We need the shaft on which a wind tunnel model's pitch head turns. It passes through two fixed steel cheeks, each 40 mm thick, with their inner faces 225 mm either side of the centreline and line-bored to 80 mm. Between them is the head's hub, with two greased bronze bushes of 80.03 mm bore. Each bush bears from 130 to 220 mm off the centreline.

Jack force and lift together put up to 110 kN across the shaft, shared by both sides. The head swings 55° at about 1°/s. The shaft itself must neither turn nor creep sideways, since wear belongs in the bushes. It goes in from the right with the head hanging on a crane, and must come out the same way. The hall is dry. Quantity: one.

Bending decides the steel. Each side takes 55 kN, and from the middle of a cheek to the middle of a bush is 70 mm, so the moment is 3.85 kN m. An 80 mm bar has a section modulus of 50,300 mm³, which gives 77 MPa. 42CrMo4 carries that easily and gives the bushes a good running surface.

The shaft is turned to 79.92 mm. That leaves 0.11 mm for grease in the bushes and lets it slide through both cheeks. It is 530 mm long under the flange, flush with the far cheek, and its tip tapers over 3 mm to find the second bore while the head hangs.

A flange, 144 mm across and 15 mm thick, stops it against the right cheek. Three M10 screws on a 116 mm circle prevent both turning and creep, and only they have to come out for removal.

CAD program (FreeCAD, mm):

```python
"""Trunnion shaft. z points right along its axis, from the outer face of the right cheek; the brief's centreline is at z = -265."""

import math
import FreeCAD as App
import Part
from FreeCAD import Vector

Z = Vector(0, 0, 1)
CLEARANCE = {3: 3.4, 4: 4.5, 5: 5.5, 6: 6.6, 8: 9, 10: 11, 12: 13.5, 16: 17.5, 20: 22}
TRUNNION_D = 80
CHEEK_X = 225
CHEEK_T = 40
KEEPER_T = 15


def circle_of(count, diameter, start=0):
    return [(diameter / 2 * math.cos(a), diameter / 2 * math.sin(a)) for a in (math.radians(start + 360 * k / count) for k in range(count))]


def turned(profile):
    """Revolves corners (radius, station) about Z."""
    points = [Vector(r, 0, z) for r, z in profile]
    face = Part.Face(Part.makePolygon(points + points[:1]))
    return face.revolve(Vector(0, 0, 0), Z, 360)


def keeper_screws(diameter):
    """The three screws in the flange of a pivot pin."""
    return circle_of(3, diameter + 36, 90)


def pin_profile(diameter, length):
    r, flange = diameter / 2 - 0.04, diameter / 2 + 32
    return [(0, -length), (r - 1.5, -length), (r, 3 - length), (r, 0), (flange, 0), (flange, KEEPER_T), (0, KEEPER_T)]


def pivot_pin(diameter, length):
    pin = turned(pin_profile(diameter, length))
    holes = [Part.makeCylinder(CLEARANCE[10] / 2, KEEPER_T, Vector(u, v, 0), Z) for u, v in keeper_screws(diameter)]
    return pin.cut(holes)


result = pivot_pin(TRUNNION_D, 2 * (CHEEK_X + CHEEK_T))
Part.show(result)
```
